This fork carries a drone's zoom camera on both sides and turns with it about the roll axis. From where the pitch axis crosses it: on each side the camera's hub, 40 mm across, ends 37 mm out, and a motor carrier with a 28.56 mm spigot seats at 40.1 mm, held by M1.6 screws at 15.7 mm radius (50, 180 and 310 degrees from rearward) and reaching 48 mm out, under a 1 mm cover that lies flush at 49 mm and has two M1.6 screws in the fork, 21 mm to the rear and 5.7 mm above and below; behind, the camera sweeps 61.0 mm, the roll shaft's 20 mm flange seats at 65.5 with four M1.6 screws at 8 mm radius, a 35 mm magnet ring lies at 70.5 to 75.5, and the fixed arm begins at 76, bar a stop lug above 20 mm. Cable plugs of 5.4 x 1.4 and 4.8 x 1.8 mm section run hidden from the shaft's bore to either side; the camera pulls 30 N at worst, in dusty air, 1,000 a year.

The fork must be thin, hollow for cables and true between three bores, so it is milled from 7075-T6: first in plan, then from behind and from both sides. The strong alloy suits its 1.2 mm walls and M1.6 threads.

Inner faces at 37.5 mm leave 0.5 mm beside the hubs, and the back ends 0.5 mm short of the arm. The bar starts 62 mm behind the pitch axis, 1.0 clear of the camera.

Each side arm is 19.2 mm high and leans in by 16 degrees towards the bar. A channel 7.6 mm deep, open outward for a cover, leaves a 1.5 mm floor. Slots of 6.5 x 4 mm join it to the shaft's seat.

Pulled down, one arm carries 15 N at 63 mm. The channel section's modulus is about 247 mm³, so bending makes 3.8 MPa. Pulled sideways, one arm may take all 30 N on a modulus of only 50 mm³, which makes 38 MPa. The alloy yields near 500 MPa; thin walls suffice.

The model, in CadQuery:

```python
"""Yoke. The origin is on the roll axis, 17 mm behind the pitch axis; x points to the rear and z up."""

from math import cos, radians, sin, sqrt, tan
import cadquery as cq

LEAD_IN, EDGE_BREAK = 0.3, 0.4
GLUE_GAP = 0.02  # a side, in bonded seats
BLIND_THREAD_L = 3.6  # of the M1.6 screws
TAP_DRILL = {1.6: 1.25, 2: 1.6, 2.5: 2.05}
COVER_T = 1
CABLE_WAY = (6.5, 4)  # slots from the roll shaft's seat to the side channels; they pass the motor leads' JST ACH plugs, 5.4 x 1.4, and the harness's plug lengthwise
MEDIUM = dict(flange=20, bolts=8, seat=-2.5, ring=35, stack=(2.5, 5))
FLANGE_SINK = 0.7
SHAFT_SCREW_ANGLES = (45, 135, 225, 315)
ROTOR_RIM, HOUSING_FACE, HOUSING_LEDGE, HOUSING_TOP = 7.5, 8, 10.6, 19.5
HOUSING_R, HOUSING_WALL, PILOT_R = 19, 1.2, 14.3
CARRIER_SCREW_R = 15.7
CARRIER_SCREW_ANGLES = (50, 180, 310)
BOSS_R = 1.8
ARM_FRONT = 59
PITCH_X, YOKE_HALF_W, YOKE_H = -17, 49, 19.2
YOKE_BEND_X, YOKE_SLOPE, YOKE_BEND_R = 8, 16, 3
YOKE_INNER_BEND_X, YOKE_BAR_X, YOKE_CORNER_R, YOKE_BLEND_R = 15, 46.5, 9.5, 6
YOKE_COVER_RUN, YOKE_ROOM_DEPTH = 45.2, 7.6
COVER_SCREW = (21, 5.7)
COVER_REST = (34, 7.4)  # pads under the cover's tail, from the bend
ROLL_WAY_X = 49.3
BAR_PAD, BAR_PAD_R = (45, 16), 7.5  # the bar is thicker behind the camera, under the roll shaft's flange: its face and half width
ROLL_GROOVE, ROTOR_POCKET = (45.9, 15), (13.7, 50, 5, 4)  # floor and half length; radius, half span, width and depth
ROLL_SEAT_X = ARM_FRONT - HOUSING_FACE
PITCH_SEAT_Y = YOKE_HALF_W - HOUSING_TOP
ROOM_R = HOUSING_R - HOUSING_WALL
COVER_U = HOUSING_TOP - COVER_T
ROLL = cq.Plane((ROLL_SEAT_X, 0, 0), (0, 0, 1), (1, 0, 0))
PITCH = cq.Plane((PITCH_X, -PITCH_SEAT_Y, 0), (1, 0, 0), (0, -1, 0))
IDLER = cq.Plane((PITCH_X, PITCH_SEAT_Y, 0), (1, 0, 0), (0, 1, 0))


def level(z, on="XY"):
    return cq.Workplane(on).workplane(offset=z)


def polar(radius, *angles):
    return [(radius * cos(radians(a)), radius * sin(radians(a))) for a in angles]


def pair(x, y):
    return [(x, y), (x, -y)]


def arc_slot(wp, radius, start, end, width):
    angles = (start, (start + end) / 2, end)
    outer = polar(radius + width / 2, *angles)
    inner = polar(radius - width / 2, *angles)
    return (
        wp.moveTo(*outer[0])
        .threePointArc(outer[1], outer[2])
        .tangentArcPoint(inner[2], relative=False)
        .threePointArc(inner[1], inner[0])
        .tangentArcPoint(outer[0], relative=False)
        .close()
    )


def keyhole(wp, radius, width, length, blend):
    """A disc with a straight limb along x, blended to it."""
    y = width / 2 + blend
    x = sqrt((radius + blend) ** 2 - y**2)
    k = radius / (radius + blend)
    return (
        wp.moveTo(length, -width / 2)
        .lineTo(length, width / 2)
        .lineTo(x, width / 2)
        .tangentArcPoint((k * x, k * y), relative=False)
        .threePointArc((-radius, 0), (k * x, -k * y))
        .tangentArcPoint((x, -width / 2), relative=False)
        .close()
    )


def holes(points, d, z0, z1, on):
    return level(z0, on).pushPoints(points).circle(d / 2).extrude(z1 - z0)


def tapped(points, d, mouth, depth, on):
    """Blind threads: depth is signed along z, and the tap drill runs on half a diameter further."""
    drill = holes(points, TAP_DRILL[d], mouth, mouth + depth * (1 + d / 2 / abs(depth)), on)
    return holes(points, d, mouth, mouth + depth, on).union(drill)


def lead_in(d, mouth, on):
    """A 45 degree cone that narrows to d below the mouth."""
    cone = cq.Solid.makeCone(d / 2 + LEAD_IN, d / 2, LEAD_IN, cq.Vector(0, 0, mouth), cq.Vector(0, 0, -1))
    return cone.moved(cq.Location(on))


def bosses(z, x, y, half):
    """Posts that stand against the side walls of the room."""
    return level(z).pushPoints(pair(x, half)).slot2D(2 * (half - y) + 2 * BOSS_R, 2 * BOSS_R, 90).extrude(-HOUSING_TOP / 2)


def housing_room():
    """What is milled out of a link under its cover: the carrier's room, and the recess or channel along the slope."""
    knee, width = YOKE_BEND_X - PITCH_X, YOKE_H - 2 * HOUSING_WALL
    flat = (
        keyhole(level(HOUSING_LEDGE), ROOM_R, width, knee + 3, YOKE_BLEND_R + HOUSING_WALL)
        .extrude(HOUSING_TOP - HOUSING_LEDGE)
        .edges("|Z and >X")
        .fillet(2.1)
    )
    channel = (
        cq.Workplane("XY")
        .center(YOKE_COVER_RUN / 2 - 3, 0)
        .rect(YOKE_COVER_RUN + 6, width)
        .extrude(-YOKE_ROOM_DEPTH)
        .edges("|Z")
        .fillet(1.6)
        .cut(bosses(-COVER_T, *COVER_REST, width / 2))
        .rotate((0, 0, 0), (0, 1, 0), YOKE_SLOPE)
        .translate((knee, 0, HOUSING_TOP))
    )
    return flat.union(channel).cut(bosses(COVER_U, *COVER_SCREW, width / 2))


slope, inner_y, rear = tan(radians(YOKE_SLOPE)), PITCH_SEAT_Y + HOUSING_FACE, ROLL_SEAT_X + ROTOR_RIM
outer_corner = (rear, YOKE_HALF_W - (rear - YOKE_BEND_X) * slope)
inner_corner = (YOKE_BAR_X, inner_y - (YOKE_BAR_X - YOKE_INNER_BEND_X) * slope)
ring_d, stack, seat = MEDIUM["ring"] + 2 * GLUE_GAP, MEDIUM["stack"][0], MEDIUM["seat"]
pad_foot = (YOKE_BAR_X, BAR_PAD[1] + 2 * (YOKE_BAR_X - BAR_PAD[0]))
pocket_r, pocket_span, pocket_w, pocket_depth = ROTOR_POCKET

yoke = (
    cq.Workplane("XY")
    .polyline([
        (PITCH_X, inner_y), (YOKE_INNER_BEND_X, inner_y), inner_corner, pad_foot, BAR_PAD, (BAR_PAD[0], 0),
        (rear, 0), outer_corner, (YOKE_BEND_X, YOKE_HALF_W), (PITCH_X, YOKE_HALF_W),
    ])
    .close()
    .extrude(YOKE_H / 2, both=True)
)
for corner, radius in (
    (outer_corner, YOKE_CORNER_R),
    (inner_corner, 3.2),
    (pad_foot, BAR_PAD_R),
    ((YOKE_BEND_X, YOKE_HALF_W), YOKE_BEND_R),
    ((YOKE_INNER_BEND_X, inner_y), 10),
):
    yoke = yoke.edges("|Z").edges(cq.selectors.NearestToPointSelector((*corner, 0))).fillet(radius)
yoke = yoke.mirror("XZ", union=True)

for way in (1, -1):
    rotor = cq.Workplane(cq.Plane((YOKE_BAR_X, 0, 0), (0, way, 0), (1, 0, 0)))
    yoke = yoke.union(keyhole(rotor, HOUSING_R, YOKE_H, HOUSING_R + 4, 3.2).extrude(rear - YOKE_BAR_X))
for side in (PITCH, IDLER):
    arm = keyhole(level(HOUSING_FACE, side), HOUSING_R, YOKE_H, YOKE_BEND_X - PITCH_X - 2, YOKE_BLEND_R)
    yoke = yoke.union(arm.extrude(HOUSING_TOP - HOUSING_FACE))
yoke = yoke.edges(">Y").edges("<X").chamfer(EDGE_BREAK)  # it runs on round both arms

room = housing_room()
for side in (PITCH, IDLER):
    yoke = (
        yoke.cut(room.val().moved(cq.Location(side)))
        .cut(holes([(0, 0)], 2 * PILOT_R, HOUSING_FACE, HOUSING_LEDGE, side))
        .cut(lead_in(2 * PILOT_R, HOUSING_LEDGE, side))
        .cut(holes(polar(CARRIER_SCREW_R, *CARRIER_SCREW_ANGLES), 1.6, HOUSING_FACE, HOUSING_LEDGE, side))
        .cut(tapped(pair(*COVER_SCREW), 1.6, COVER_U, -BLIND_THREAD_L, side))
    )

yoke = (
    yoke.cut(holes([(0, 0)], ring_d, stack, ROTOR_RIM, ROLL))  # the roll motor's rotor
    .cut(lead_in(ring_d, ROTOR_RIM, ROLL))
    .cut(holes([(0, 0)], MEDIUM["ring"] - 1.5, FLANGE_SINK, stack, ROLL))
    .cut(holes([(0, 0)], MEDIUM["flange"], seat, FLANGE_SINK, ROLL))
    .cut(holes(polar(MEDIUM["bolts"], *SHAFT_SCREW_ANGLES), 1.6, BAR_PAD[0] - ROLL_SEAT_X, seat, ROLL))
)
for floor, half in (ROLL_GROOVE, (ROLL_WAY_X - CABLE_WAY[1] / 2, MEDIUM["ring"] / 2 - 0.2)):  # cable way under the shaft's flange and on to the slots
    groove = level(stack, ROLL).rect(CABLE_WAY[0], 2 * half).extrude(floor - ROLL_SEAT_X - stack)
    yoke = yoke.cut(groove.edges("|X").fillet(2.6))
for middle in (0, 180):  # lightening pockets
    pocket = arc_slot(level(FLANGE_SINK, ROLL), pocket_r, middle - pocket_span, middle + pocket_span, pocket_w)
    yoke = yoke.cut(pocket.extrude(-pocket_depth))
yoke = yoke.cut(cq.Workplane("ZX", origin=(ROLL_WAY_X, 0, 0)).slot2D(*CABLE_WAY).extrude(YOKE_HALF_W, both=True))

result = yoke
```
